Side wall for a floor robot, from one front corner round the tail to the other. Datum: robot's centre at floor level, x forward.

- Outside: 950 × 670 mm, corner radius 215. The chassis edge, 18 to 26 mm up, lies 8 mm inside that.
- A nose piece, its top 120 mm up, takes over 61° round each front corner.
- A top cover hangs just inside the wall. Its lower edge is 218 mm up from the tail to x = 160, then falls to 112 at x = 300. Hide that edge.
- Tail: charging plate, 152 × 138 mm, corners 3, centre 138 up.
- Tail, right: a stop button needs a round 58 mm opening, 150 mm along the wall from the middle, 179 up.
- Left side: three 22 mm buttons, 30 apart, behind the wall; middle one at x = 180, 130 up.

Floor humps are 10 mm. Six blocks bonded inside the wall hold it to the chassis, so it needs no screw holes. It carries light loads only: the cover's tail end, on two more bonded blocks, and a hand's push on the buttons, whose mounts are bonded behind it. 200 a year.

The wall curves in one direction only, so it can be cut flat and bent. A 5 mm ABS sheet is cut with all its openings, bent hot over a form at each corner and painted. At a 215 mm radius the outer skin stretches only 2.5 / 212.5 = 1.2%, so the openings keep their shape.

The lower edge runs 22 mm above the floor, clear of the humps and just below the chassis top. The upper edge follows the cover. It is 226 mm high at the tail, 244 near the rear corners and about 255 ahead of the middle, then drops to 120 to meet the nose piece. It laps the cover's edge by at least 8 mm.

The charging plate gets 0.5 mm of play all round. The side buttons share one rounded slot of 94 × 34 mm, which leaves 6 mm round each 22 mm head. The stop button's opening is round in the flat sheet. A slit of 40 × 7 mm lies near the crest on each side, centred at x = 122, which leaves 8 mm of wall between its front end and the falling upper edge. Centred 20 mm further forward, it would break through that edge by about 0.6 mm and leave a loose, pointed tongue above the slit.

The part in FreeCAD (millimetres):

```python
"""Shell."""

import math
import FreeCAD as App
import Part
from FreeCAD import Vector

SLAB = 15.88
LENGTH, WIDTH, CORNER = 950, 670, 215
SKIRT_Z, SHELL_T = 22, 5
FLAT_X, FLAT_Y = LENGTH / 2 - CORNER, WIDTH / 2 - CORNER
BEND_R = CORNER - SHELL_T / 2
QUARTER = BEND_R * math.pi / 2
HALF_GIRTH = 2 * (FLAT_Y + QUARTER + FLAT_X)
JOINT_S = 1200
NOSE_Z = 120
SEAM = [(0, 226, 0), (45, 226, 250), (150, 244, 500), (850, 257, 130), (1035, NOSE_Z, 40), (JOINT_S, NOSE_Z, 0)]  # s, z, radius
SLIT_X, SLIT_Z, SLIT = 122, 236, (40, 7)  # its front end keeps 8 of wall below the falling upper edge
BASE_Z = 26
BED_T = 18
BED_Z = BASE_Z + BED_T
COLUMN_L = 151
COLLAR_L = 24
COLLAR_Z = BED_Z + COLUMN_L
PLATFORM_Z, PLATFORM_T = COLLAR_Z + COLLAR_L, 19
RING_Z = PLATFORM_Z + PLATFORM_T
RING_H = 35
DISC_Z = RING_Z + RING_H
PAD_T = 4
HEIGHT = DISC_Z + SLAB + PAD_T
CHARGE, CHARGE_Z, CHARGE_R = (152, 138, 15), 138, 3
BUTTON_S = 150
BUTTON_Z = 179
CUP_D = 58
PANEL_X = 180
PANEL_Z = 130
PANEL_OPENING = (94, 34)

# The charge opening takes the first two sizes of CHARGE.


def on_wall(s, z, inward=0):
    """The plane that touches the shell's right side at s; its z points out."""
    rear, front = (min(max(s - start, 0), QUARTER) for start in (FLAT_Y, FLAT_Y + QUARTER + 2 * FLAT_X))
    x = min(max(s - FLAT_Y - QUARTER, 0), 2 * FLAT_X) - FLAT_X
    y = max(s - HALF_GIRTH + FLAT_Y, 0) - min(s, FLAT_Y)
    a = (rear + front) / BEND_R
    out = Vector(-math.cos(a), -math.sin(a), 0)
    along = Vector(math.sin(a), -math.cos(a), 0)
    return App.Placement(Vector(x, y, z) + out * (CORNER - inward), App.Rotation(along, Vector(0, 0, 1), out, "ZXY"))


def band(inward, thick, z0, z1):
    """A wall all round the robot, so far in from the shell's outside."""
    blocks = []
    for d in (inward, inward + thick):
        block = Part.makeBox(LENGTH - 2 * d, WIDTH - 2 * d, z1 - z0, Vector(d - LENGTH / 2, d - WIDTH / 2, z0))
        upright = [e for e in block.Edges if e.BoundBox.ZLength > 1]
        blocks.append(block.makeFillet(CORNER - d, upright))
    return blocks[0].cut(blocks[1])


def ahead_of(s):
    """All of the nose beyond s, bounded square to the wall."""
    a, b = on_wall(s, 0, 60).Base, on_wall(s, 0, -30).Base
    corners = [(a.x, a.y), (b.x, b.y), (LENGTH, b.y), (LENGTH, -b.y), (b.x, -b.y), (a.x, -a.y), (a.x, a.y)]
    outline = Part.makePolygon([Vector(x, y, 0) for x, y in corners])
    return Part.Face(outline).extrude(Vector(0, 0, HEIGHT))


def seam_z(s):
    """The height of the shell's upper edge at s, with its corners rounded."""
    for (s0, z0, _), (s1, z1, r), (s2, z2, _) in zip(SEAM, SEAM[1:], SEAM[2:]):
        a, b = math.atan2(z1 - z0, s1 - s0), math.atan2(z2 - z1, s2 - s1)
        tangent = r * math.tan(abs(b - a) / 2)
        start, end = s1 - tangent * math.cos(a), s1 + tangent * math.cos(b)
        if s < start:
            return z0 + (s - s0) * math.tan(a)
        if s <= end:
            side = math.copysign(1, b - a)  # 1 where the arc's centre lies above the edge
            centre_s = start - side * r * math.sin(a)
            centre_z = z1 - tangent * math.sin(a) + side * r * math.cos(a)
            return centre_z - side * math.sqrt(r ** 2 - (s - centre_s) ** 2)
    return NOSE_Z


def slot(x, y, z, length, width):
    """A face with round ends, square to the y axis."""
    r = width / 2
    h = length / 2 - r
    a, b = Vector(x - h, y, z - r), Vector(x + h, y, z - r)
    c, d = Vector(x + h, y, z + r), Vector(x - h, y, z + r)
    outline = [
        Part.LineSegment(a, b),
        Part.Arc(b, Vector(x + h + r, y, z), c),
        Part.LineSegment(c, d),
        Part.Arc(d, Vector(x - h - r, y, z), a),
    ]
    return Part.Face(Part.Wire([g.toShape() for g in outline]))


def cup_hole(s, z):
    """The stop button's hole in a corner's wall; it is round in the flat."""
    sections = []
    for inward in (-5, 15):
        wall = on_wall(s, z, inward)
        half_width = (CORNER - inward) * math.tan(CUP_D / 2 / BEND_R)
        major, minor = Vector(half_width, 0, 0), Vector(0, CUP_D / 2, 0)
        if half_width < CUP_D / 2:
            major, minor = minor, major * -1
        ellipse = Part.Ellipse(wall.multVec(major), wall.multVec(minor), wall.Base)
        sections.append(Part.Wire([ellipse.toShape()]))
    return Part.makeLoft(sections, True)


steps, sections = 100, []
for k in range(-1, steps + 2):  # the upper edge is square to the sheet all along
    s = k * JOINT_S / steps
    z = seam_z(min(abs(s), JOINT_S - 1))
    wall = on_wall(s, z)
    corners = [(0, 4), (0, -9), (HEIGHT - z, -9), (HEIGHT - z, 4), (0, 4)]
    sections.append(Part.makePolygon([wall.multVec(Vector(0, v, w)) for v, w in corners]))
above = Part.makeLoft(sections, True, False, False, 8)

# right half
right = Part.makeBox(2 * LENGTH, WIDTH, HEIGHT, Vector(-LENGTH, -WIDTH, 0))
half = band(0, SHELL_T, SKIRT_Z, DISC_Z).common(right)
half = half.cut(ahead_of(JOINT_S)).cut(above)
half = half.cut(slot(SLIT_X, 0, SLIT_Z, *SLIT).extrude(Vector(0, -WIDTH, 0)))

shell = half.fuse(half.mirror(Vector(0, 0, 0), Vector(0, 1, 0))).removeSplitter()

charge_w, charge_h = CHARGE[0] + 1, CHARGE[1] + 1
charge = Part.makeBox(SHELL_T, charge_w, charge_h, Vector(-LENGTH / 2, -charge_w / 2, CHARGE_Z - charge_h / 2))
charge = charge.makeFillet(CHARGE_R + 0.5, [e for e in charge.Edges if e.BoundBox.XLength > 1])
shell = shell.cut(charge)

panel = slot(PANEL_X, WIDTH / 2, PANEL_Z, *PANEL_OPENING).extrude(Vector(0, -SHELL_T, 0))
shell = shell.cut(panel)
shell = shell.cut(cup_hole(BUTTON_S, BUTTON_Z))

result = shell
Part.show(result)
```
